- Guard door with a large window: operators watch wafers spin behind it and must not reach them.
- Each machine has one at the front, hinged on the right, and one at the rear, hinged on the left. One part should serve both; 60 a year.
- Opening 620 wide, 825 high, with 1.5 mm free all round. Datum: its middle, seen from outside at the front.
- Hinge screws: M5, 296 to the right, at 11 above and below +258 and −258.
- A lock above the opening, in both places, takes a tongue fixed inside the door's edge 220 from the middle, on the side away from the hinges. Its screw head, 9 mm across, sits 11 mm behind the face. The lock stops the door 20 mm behind its face and holds 500 N.
- The pane, 598 x 803 x 5 mm and 2.8 kg, is bonded on from behind and carries the handle.
- A foam seal, 10 mm wide and 2 mm thick, is stuck round the outside of the flanges, over the tongue's screw.
- Clean room.

What matters is a wide view in a frame that stays flat and holds against the lock. I fold a pan of 617 x 822 mm from 1.5 mm pickled S235 steel, with 20 mm flanges that reach the lock's stop. It is laser-cut, brushed at the edges and powder-coated.

The window is 560 x 765 mm. That leaves a border of 28.5 mm, enough for the hinge screws and for 19 mm of bonded lap round most of the pane. The flanges give this narrow border its stiffness, and on the free side a welded bar adds to it.

At the rear the door hangs turned half round in its own plane, which brings the hinges to the left and the lower flange to the top. So both flanges have the countersunk hole for the tongue, and the hinge holes lie evenly about the middle.

If someone pulls with 500 N on the locked door and one lock takes it all, the screw's head presses on its countersink, 0.88 mm deep and 8.1 mm wide on average, with 500 / (8.1 x 0.88) = 70 MPa, which mild steel bears.

The lock above the opening holds one corner only: alone, it would let the lower free corner twist out, and a hand could get in. So I ask the frame's designer for a second lock of the same kind below the opening, at front and rear, as the mirror image of the upper one. The rail there lies 19 mm under the opening, so this lock stands on a 19 mm packer. Its tongue takes the hole in the other flange, and the controls must watch and release both locks together. Without it the door is no guard.

With both corners held, a pull at the handle, halfway up, loads the free border. Of sheet alone, its section modulus would be 162 mm³ and its stress 500 x 822 / 4 / 162 = 634 MPa. A flat bar of 16 x 6 mm inside the free flange raises the section modulus to 604 mm³ and lowers the stress to 170 MPa. It clears the bend by 1 mm and the pane by 2 mm. Each lock takes half the pull 84 mm in from the bar, which bends the end border, with 113 mm³ left at the tongue's hole, at 250 x 84 / 113 = 186 MPa. DC01 is sure to bear only 140 MPa, so the pan and the bar are of S235, which bears 235 MPa.

The bar is welded on before coating: to both end flanges, and along its rear edge in stitches of 20 mm at every 60, so that the frame stays flat. The welds are ground level with the flanges, which meet the lock's stop and carry the seal. After coating, sealant fills the 2.5 mm groove between bar and face, where dust would gather.

CAD program (FreeCAD, mm):

```python
"""Window door."""

import math

import FreeCAD as App
import Part
from FreeCAD import Vector


def grid(dx, dy, about=(0, 0)):
    """The corners of a rectangle dx by dy; two points if one of the sizes is 0."""
    return sorted({(about[0] + i * dx / 2, about[1] + j * dy / 2) for i in (-1, 1) for j in (-1, 1)})


CLEAR = {2.5: 2.9, 3: 3.4, 4: 4.5, 5: 5.5, 6: 6.6, 8: 9}
SUNK_HEAD = {3: (6.72, 2), 4: (8.96, 2.5), 5: (11.2, 3), 6: (13.44, 4)}  # across, key
WIDTH = 1400
FRAME_Z, FRAME_HEIGHT = 110, 1700
POST = 80
OPEN_X = WIDTH / 2 - POST
FRAME_TOP = FRAME_Z + FRAME_HEIGHT
LINTEL_Z = FRAME_TOP - POST
SEAM_Z = 905
SHEET = 1.5  # S235; DC01 is too soft for a pull on the locked door
DOOR_DEPTH = 20
DOOR_GAP = 1.5
HINGE_HOLES = (17, 22)
HINGE_OFFSET = 3
CATCH_INSET = 90
TONGUE_SCREW_DEPTH, TONGUE_HOLE = 11, 7.2  # behind the door's face; under the countersink
HINGES = 516
MARGIN = 30
LOCK_FLANGES = (1, -1)
FREE_BAR = (6, 16)  # across and deep; S235 flat bar


def folded(half, depth, t, length):
    """Sheet bent into a channel along y, open toward -z. The inside radius is t."""
    bend = half - 2 * t  # the bends' centres are at x = +-bend, z = -2 * t

    def outline(r):
        """The line along one face of the sheet, r from the bends' centres."""
        x, z, k = bend + r, r - 2 * t, r * math.sqrt(0.5)
        return [
            Part.LineSegment(Vector(x, 0, -depth), Vector(x, 0, -2 * t)),
            Part.Arc(Vector(x, 0, -2 * t), Vector(bend + k, 0, k - 2 * t), Vector(bend, 0, z)),
            Part.LineSegment(Vector(bend, 0, z), Vector(-bend, 0, z)),
            Part.Arc(Vector(-bend, 0, z), Vector(-bend - k, 0, k - 2 * t), Vector(-x, 0, -2 * t)),
            Part.LineSegment(Vector(-x, 0, -2 * t), Vector(-x, 0, -depth)),
        ]

    left, right = [
        Part.LineSegment(Vector(s * half, 0, -depth), Vector(s * (half - t), 0, -depth))
        for s in (-1, 1)
    ]
    lines = outline(2 * t) + [left] + outline(t)[::-1] + [right]
    wire = Part.Wire([line.toShape() for line in lines])
    channel = Part.Face(wire).extrude(Vector(0, length, 0))
    return channel.translated(Vector(0, -length / 2, 0))


def pan(size, depth, t=SHEET):
    """A tray with its outer face on z = 0 and four flanges toward -z, notched at the corners."""
    sides = folded(size[0] / 2, depth, t, size[1] - 5 * t)
    ends = folded(size[1] / 2, depth, t, size[0] - 5 * t)
    ends = ends.rotated(Vector(0, 0, 0), Vector(0, 0, 1), 90)
    return sides.fuse(ends).removeSplitter()


def bay_size(less=0):
    return OPEN_X - less, LINTEL_Z - SEAM_Z - less


def free_bar():
    """Welded inside the free flange, level with its edge and clear of the bends, from one end flange to the other."""
    (x, y), (wide, deep) = bay_size(2 * DOOR_GAP), FREE_BAR
    return Part.makeBox(wide, y - 2 * SHEET, deep, Vector(SHEET - x / 2, SHEET - y / 2, -DOOR_DEPTH))


def hinge_points():
    return grid(0, HINGES, (bay_size()[0] / 2 + HINGE_OFFSET, 0))


def tongue_holes():
    """On the outside of the flanges, where the door's seal covers the screw."""
    x, y = CATCH_INSET - bay_size()[0] / 2, bay_size(2 * DOOR_GAP)[1] / 2
    r, head = TONGUE_HOLE / 2, SUNK_HEAD[4][0] / 2
    tools = []
    for s in LOCK_FLANGES:
        seat, inward = Vector(x, s * y, -TONGUE_SCREW_DEPTH), Vector(0, -s, 0)
        tools.append(Part.makeCylinder(r, 2 * SHEET, seat, inward))
        tools.append(Part.makeCone(head, r, head - r, seat, inward))
    return tools


def window():
    x, y = bay_size(2 * MARGIN)
    box = Part.makeBox(x, y, SHEET, Vector(-x / 2, -y / 2, -SHEET))
    return box.makeFillet(2, [e for e in box.Edges if e.BoundBox.ZLength > SHEET / 2])


door = pan(bay_size(2 * DOOR_GAP), DOOR_DEPTH).fuse(free_bar())
for tool in tongue_holes():
    door = door.cut(tool)
for x, y in hinge_points():
    for px, py in grid(0, HINGE_HOLES[1], (x - HINGE_HOLES[0], y)):
        door = door.cut(Part.makeCylinder(CLEAR[5] / 2, 3 * SHEET, Vector(px, py, -2 * SHEET)))
door = door.cut(window())

result = door.removeSplitter()
Part.show(result)
```
